A ceramic beam, 120 mm wide, crosses the wafer stage of a stepper and is driven by a linear motor at each end. This bracket ties the motor's coil to the beam.

Origin: beam's top face, midway between its two 6.6 mm holes at x ±38; y points outward, sizes in mm. The beam ends at y 30. M6 screws pass through those holes into an air bearing below.
- Coil: 160 x 60, top level with the beam, centred at y 70, M6 threads at x ±40. It runs 1 mm above its magnets and pushes along x with up to 350 N.
- Rubber stop: 30 across, 30 high, M8 stud 10 long, at y -35. It must catch a slider whose edge spans 30 to 45 above the beam.
- Cable distributor: 40 square, M6 stud 8 long, at y 35.

A magnet track on the beam ends at y -76. 240 a year.

Beam and coil are level on top, so a flat plate across both is enough, and its one flat underside sets the coil's 1 mm gap. I mill it from 6061-T6 plate, 116 x 148 x 12 mm, and anodise it. Aluminium keeps the moving mass low and is not drawn to the magnets.

The plate runs from y -48, clear of the track by 28 mm, to y 100, the coil's outer edge. The two screws that hold the beam on its air bearing also clamp the bracket, so the ceramic needs no further holes.

The 12 mm thickness follows from the stop: its 10 mm stud ends inside the plate and cannot press on the ceramic. It also lifts the stop to 12 to 42 mm above the beam, where it meets the slider's edge over 12 mm.

The coil's push bends the plate in its own plane, by 350 N × 70 mm / 23,000 mm³ = 1.1 MPa at the beam screws. The plate is symmetrical about y, so the same piece fits both ends.

The part in build123d (millimetres):

```python
"""Forcer bracket."""

from build123d import *

CLEAR = {4: 4.5, 6: 6.6, 8: 9, 12: 13.5}
CENTRE = [(0, 0)]


def span(size):
    return size if isinstance(size, tuple) else (-size / 2, size / 2)


def middle(rect):
    return (rect[0] + rect[1]) / 2, (rect[2] + rect[3]) / 2


def extent(rect):
    return rect[1] - rect[0], rect[3] - rect[2]


def grid(us, vs):
    return [(u, v) for u in us for v in vs]


def shifted(points, places):
    return [(u + du, v + dv) for du, dv in places for u, v in points]


Y_TRAVEL = (-120, 120)
FOOT_Y = 300
BEAM_SIZE = (120, 660, 50)
FOOT_BOLTS = grid((-38, 38), [0])
GUIDE_SIZE = (690, 80, 55)
GUIDE_Y = BEAM_SIZE[1] / 2 + GUIDE_SIZE[1] / 2
FORCER_BOLTS = grid((-40, 40), [0])
SLIDER = (200, 260)
BEAM_JUNCTION = (0, 335)
BUMPER, BRACKET_THICK = 30, 12
Y_BUMPER = Y_TRAVEL[1] + (SLIDER[1] + BUMPER) / 2


def pad(x, y, z, radius, at=CENTRE, plane=Plane.XY, mode=Mode.ADD):
    rect, (z0, z1) = (*span(x), *span(y)), span(z)
    with BuildSketch(plane.offset(z0)) as outline:
        with Locations(*shifted([middle(rect)], at)):
            RectangleRounded(*extent(rect), radius)
    extrude(outline.sketch, amount=z1 - z0, dir=plane.z_dir, mode=mode)


def boss(diameter, along, at=CENTRE, axis="Z", mode=Mode.ADD):
    start, end = span(along)
    mid = (start + end) / 2
    places = {"X": lambda y, z: Pos(mid, y, z) * Rot(0, 90, 0), "Y": lambda x, z: Pos(x, mid, z) * Rot(90, 0, 0), "Z": lambda x, y: Pos(x, y, mid)}
    with Locations(*[places[axis](*point) for point in at]):
        Cylinder(diameter / 2, end - start, mode=mode)


def drill(diameter, along, at=CENTRE, axis="Z"):
    boss(diameter, along, at, axis, Mode.SUBTRACT)


with BuildPart() as piece:
    pad(BEAM_SIZE[0] - 4, (Y_BUMPER - FOOT_Y - 13, GUIDE_Y - FOOT_Y + 30), (0, BRACKET_THICK), 6)
    drill(CLEAR[6], (0, BRACKET_THICK), [*FOOT_BOLTS, *shifted(FORCER_BOLTS, [(0, GUIDE_Y - FOOT_Y)])])
    drill(8, (0, BRACKET_THICK), [(0, Y_BUMPER - FOOT_Y)])
    drill(6, (0, BRACKET_THICK), [(0, BEAM_JUNCTION[1] - FOOT_Y)])

result = piece.part
```
